- Upper half of the clamp that holds one arm of a six-rotor drone in its hub. Datum: the arm tube's axis.
- Arm: carbon tube, 30 mm outside, ground to 0.03 mm.
- Above: a flat laminate plate, underside 18 mm over the axis. Spacers hold it 36 mm from the plate below.
- Below: the matching lower half, its top 0.5 mm under the axis, with four M3 threads 19.5 mm to each side and 17 mm either way along the tube. Screws come down through the plate.
- Load: 100 N of rotor thrust, 549 mm out from the clamp's middle.
- Outdoors, with damp and crop chemicals.
- 1,200 a year.

The clamp must grip the tube firmly without relying on how hard the plates are pulled onto their spacers. I bore the saddle to 29.92 mm. On a 30 mm tube the two outer faces then stand at least 0.08 mm further apart than the spacers allow, so the tube is gripped first.

The thrust makes 100 × 0.549 = 55 N m. Over the 34 mm between screw pairs that is 1,600 N, or about 800 N a screw, which M3 stainless carries. The saddle is 42 mm long to give that spacing.

Only the ends need full width: two lands, 8 mm long and 48 mm wide, take the 3.4 mm clearance holes. Between them the body narrows to 24 mm to save mass. About 3 mm of metal remains over the tube. Half-millimetre lead-ins keep the bore's ends from cutting the carbon.

It is milled from 6061-T6 and anodised.

The model, in CadQuery:

```python
"""Upper clamp. The tube's axis is z, and +y points up to the plate."""

import cadquery as cq

M3_CLEAR = 3.4
TUBE_D = 30
HUB_GAP = 36
CLAMP_L = 42
CLAMP_LAND = 8
CLAMP_W = 48
CLAMP_WAIST = 24
CLAMP_PITCH = 39
CLAMP_GAP = 1
CLAMP_SEAT = TUBE_D - 0.08  # so the tube is gripped before the plates meet the spacers


def corners(width, height):
    return [(sx * width / 2, sy * height / 2) for sx in (1, -1) for sy in (1, -1)]


def turned(*points):
    """A round piece about z from its half section, as (diameter, z)."""
    return (
        cq.Workplane("XZ")
        .polyline([(d / 2, z) for d, z in points])
        .close()
        .revolve(360, (0, 0, 0), (0, 1, 0))
    )


CLAMP_SCREWS = corners(CLAMP_PITCH, CLAMP_L - CLAMP_LAND)

end, lead = CLAMP_L / 2, 0.5
height = (HUB_GAP - CLAMP_GAP) / 2
land = end - CLAMP_LAND / 2

seat = turned(
    (0, -end),
    (CLAMP_SEAT + 2 * lead, -end),
    (CLAMP_SEAT, lead - end),
    (CLAMP_SEAT, end - lead),
    (CLAMP_SEAT + 2 * lead, end),
    (0, end),
)

clamp = (
    cq.Workplane("XZ", origin=(0, CLAMP_GAP / 2, 0))
    .rect(CLAMP_WAIST, CLAMP_L)
    .extrude(-height)
    .pushPoints([(0, -land), (0, land)])
    .rect(CLAMP_W, CLAMP_LAND)
    .extrude(-height)
    .cut(seat)
)
screws = cq.Workplane("XZ").pushPoints(CLAMP_SCREWS).circle(M3_CLEAR / 2).extrude(-HUB_GAP)

result = clamp.cut(screws)
```
